Our rubber extruder needs a box on its right side for the 220 V heater controls, 1,200 a year. You design top and ends; a back plate and a removable lid, which forms front and bottom, complete it.

Measure from the gun's axis and the box's middle. The housing behind is a 62 mm cylinder, from 35 mm back to 37 mm forward. The back plate lies 31 mm out, the lid's front begins 72.2 mm out. Two posts between them stand 26.5 mm fore and aft.

On top, 28 mm up: a thermostat with 6 mm spindle, 48 mm out, 6.5 mm forward, M4 screws 14 mm fore and aft, and a 41 mm dial; a 10 mm lamp, 27.5 mm out, 19.5 mm back, whose body reaches 16 mm down from the top, into a pocket in the housing.

In the rear end: an M16 cord gland, 48 mm out, 15 mm down; an M4 earth stud, 58 mm out, 13 mm up.

Top and ends carry thermostat, lamp, gland and earth stud, and front and bottom must open for wiring. That makes a U with two bends. At 1,200 a year a die-cast box wouldn't repay its tool, so it is laser cut from 1.21 mm DC01 sheet, folded, and powder coated after the back plate is welded in. Inside the rear end, a 12 mm circle round the earth stud's hole is masked from the powder, so that the earth terminal bears on bare steel.

It is 64 mm long and 56 mm high. The inside length of 61.6 mm takes both posts, and the whole box stays on the cylindrical part of the housing. The ends are cut to a radius of 31 mm, and between the bends the top runs on inward until it meets the housing too.

The lamp gets a 10.2 mm hole, the gland 16.4 mm, and earth stud and thermostat screws 4.5 mm. The spindle turns freely in 10 mm. Even the nearest hole, the lamp's, keeps about 5 mm from a bend, so folding doesn't pull it out of round.

A line 0.3 mm deep beside the dial is its index.

CAD program (CadQuery, mm):

```python
"""Control box. Top and both ends; the ends are cut to sit on the housing."""

import math
import cadquery as cq

SHEET, BEND_R = 1.21, 1.2  # box and lid
BODY_D = 62
BOX_L = 64
BOX_H = 56
STANDOFF_L = 40
BACK_PLATE_Y = -BODY_D / 2 - SHEET
BOX_FRONT = BACK_PLATE_Y - STANDOFF_L - SHEET
BOX_BACK, BOX_ENDS = [-math.sqrt((BODY_D / 2) ** 2 - (BOX_H / 2 - SHEET - less) ** 2) for less in (0, BEND_R)]  # where top and ends meet the housing
DIAL_AT = (6.5, -48)
DIAL_D = 41
INDEX_ANGLE = 160
INDEX_L = 5
STAT_SPAN = 28
LAMP_AT = (-19.5, -27.5)
LAMP_D = 10
GLAND_AT = (-48, -15)
GLAND_D = 16
STUD_AT = (-58, 13)
LAMP_HOLE_D = LAMP_D + 0.2
GLAND_HOLE_D = GLAND_D + 0.4
STAT_HOLE_D = 10

x, z = BOX_L / 2, BOX_H / 2 - SHEET
box = (
    cq.Workplane("XZ", origin=(0, BOX_ENDS, 0))
    .polyline([
        (-x, -BOX_H / 2), (-x, BOX_H / 2), (x, BOX_H / 2), (x, -BOX_H / 2),
        (x - SHEET, -BOX_H / 2), (x - SHEET, z), (SHEET - x, z), (SHEET - x, -BOX_H / 2),
    ])
    .close()
    .extrude(BOX_ENDS - BOX_FRONT - SHEET)
)
box = box.edges("|Y").edges(">>Z[-2]").fillet(BEND_R)
box = box.edges("|Y").edges(">Z").fillet(BEND_R + SHEET)
box = box.cut(cq.Workplane("YZ").circle(BODY_D / 2).extrude(BOX_L, both=True))

# the top runs on between the bends
box = box.union(
    cq.Workplane("XY", origin=(0, BOX_ENDS, z))
    .box(BOX_L - 2 * (SHEET + BEND_R), BOX_BACK - BOX_ENDS, SHEET, centered=(True, False, False))
)

top_holes = (
    cq.Workplane("XY", origin=(0, 0, BOX_H / 2))
    .pushPoints([LAMP_AT]).circle(LAMP_HOLE_D / 2)
    .pushPoints([DIAL_AT]).circle(STAT_HOLE_D / 2)
    .pushPoints([(DIAL_AT[0] + side * STAT_SPAN / 2, DIAL_AT[1]) for side in (-1, 1)]).circle(4.5 / 2)
    .extrude(-SHEET)
)
index = (  # the dial's index
    cq.Workplane("XY", origin=(*DIAL_AT, BOX_H / 2))
    .transformed(rotate=(0, 0, INDEX_ANGLE))
    .center(DIAL_D / 2 + 1.5 + INDEX_L / 2, 0)
    .rect(INDEX_L, 0.4)
    .extrude(-0.3)
)
end_holes = (
    cq.Workplane("YZ")
    .pushPoints([GLAND_AT]).circle(GLAND_HOLE_D / 2)
    .pushPoints([STUD_AT]).circle(4.5 / 2)
    .extrude(-BOX_L)
)

result = box.cut(top_holes).cut(index).cut(end_holes)
```
